The gas head of our evaporator is wound up and down by 145 mm on a bar, which is the part wanted here. Datum: the bar's axis at pinion height, with the head at its lowest; dimensions in mm.

- Housing: 18 bore, from 10 below to 12 above. Under it the bar runs in a tube of 19 bore.
- Pinion: module 1, 12 teeth, profile shift 0.3, 14 wide, its axis 13.3 in front.
- Guide screw: from the left at height 0, with a 3.5 dog whose tip is 7 from the axis. It must stop the bar turning and end its stroke both ways.
- Lock: a 4.8 brass pad presses on the back with 417 N, 2 up.
- Head's arm: 18 bore, from 18.5 to 33.5 up, with an M6 set screw from the left at 25.

The bench is 160.5 below. The locked head brings 40 N at 97 forward. Solvent vapour is present, and the bar is greased. 1,000 a year.

Guide, gear and post for the head are combined in one round bar of steel C45. It is turned, milled and toothed, then ground to 17.96 mm for the 18 mm bores and blackened.

At 188 mm long it reaches 155.5 mm below the pinion at the lowest setting, 5 mm clear of the bench. Wound up by 145 mm, it still extends 10.5 mm below the pinion's axis and stays in mesh.

- The teeth are cut into a flat 8 mm from the axis, and run at least 6 mm past the pinion's axis at both ends of the stroke. The flat ends 8 mm below the arm, which therefore grips a full round.
- At the tooth roots the section modulus is about 410 mm³, so 40 × 97 / 410 gives 9 MPa.
- The guide slot is 3.55 mm wide, for little turning play on the 3.5 mm dog. Its length is 145 + 3.5 = 148.5 mm, so its ends stop the stroke.
- A dimple for the arm's set screw fixes the head's height and direction.

The part in FreeCAD (millimetres):

```python
"""Rack, upright, with its teeth to the front (-y). The origin is on its axis at the lower end, 155.5 below the brief's datum."""

import math
import FreeCAD as App
import Part
from FreeCAD import Vector

FOOT_H = 6
CHASSIS_T = 2.5
FLOOR = FOOT_H + CHASSIS_T
COLUMN_L = 141
COLUMN_DOWN = 45  # the column stands high for 150 mm tubes, and is let down so far for shorter ones
COLUMN_Z = FLOOR + COLUMN_DOWN + 1
SPIGOT = 12
HOUSING_Z = COLUMN_Z + COLUMN_L - SPIGOT
RACK_D, RACK_L, RACK_FLAT, RACK_Z = 18, 188, 8, 120
MODULE = 1
PINION_Z = 22
DOWN, UP, DOG_D, SLOT_W, SLOT_DEPTH = 70, 75, 3.5, 3.55, 2.3  # stroke and guide slot
MESH = HOUSING_Z + PINION_Z - RACK_Z  # where the pinion stands along the rack when the head is DOWN above its lowest
SLOT_AT, SLOT_L = MESH + (DOWN - UP) / 2, DOWN + UP + DOG_D
GAPS = [MESH + k * math.pi * MODULE for k in range(-26, 26)]
ARM_Z = 294
ARM_SCREW_Z = 6.5
DIMPLE_D, DIMPLE = 6.2, 1.5  # seat of the arm's set screw in the rack


def tan(degrees):
    return math.tan(math.radians(degrees))


DIMPLE_Z = ARM_Z + ARM_SCREW_Z - RACK_Z
FLAT_FROM, FLAT_TO = GAPS[0] - 2, GAPS[-1] + 2

rack = Part.makeCylinder(RACK_D / 2 - 0.02, RACK_L)
rack = rack.makeChamfer(0.5, [e for e in rack.Edges if isinstance(e.Curve, Part.Circle)])

# flat and tooth gaps, in one profile
pitch_line, half = MODULE - RACK_FLAT, math.pi * MODULE / 4
root, mouth = half - 1.25 * MODULE * tan(20), half + MODULE * tan(20)
profile = [(-RACK_FLAT - 2, FLAT_FROM), (-RACK_FLAT, FLAT_FROM)]
for z in GAPS:
    profile += [
        (-RACK_FLAT, z - mouth),
        (pitch_line + 1.25 * MODULE, z - root),
        (pitch_line + 1.25 * MODULE, z + root),
        (-RACK_FLAT, z + mouth),
    ]
profile += [(-RACK_FLAT, FLAT_TO), (-RACK_FLAT - 2, FLAT_TO)]
points = [Vector(-RACK_D, y, z) for y, z in profile]
teeth = Part.Face(Part.makePolygon(points + points[:1])).extrude(Vector(2 * RACK_D, 0, 0))
rack = rack.cut(teeth)

# guides and stops the rack
x, r = -RACK_D / 2, SLOT_W / 2
low, high = SLOT_AT - SLOT_L / 2 + r, SLOT_AT + SLOT_L / 2 - r
outline = Part.Wire([
    Part.makeLine(Vector(x, r, low), Vector(x, r, high)),
    Part.Arc(Vector(x, r, high), Vector(x, 0, high + r), Vector(x, -r, high)).toShape(),
    Part.makeLine(Vector(x, -r, high), Vector(x, -r, low)),
    Part.Arc(Vector(x, -r, low), Vector(x, 0, low - r), Vector(x, r, low)).toShape(),
])
rack = rack.cut(Part.Face(outline).extrude(Vector(SLOT_DEPTH, 0, 0)))

rack = rack.cut(Part.makeCylinder(DIMPLE_D / 2, DIMPLE, Vector(-RACK_D / 2, 0, DIMPLE_Z), Vector(1, 0, 0)))

result = rack
Part.show(result)
```
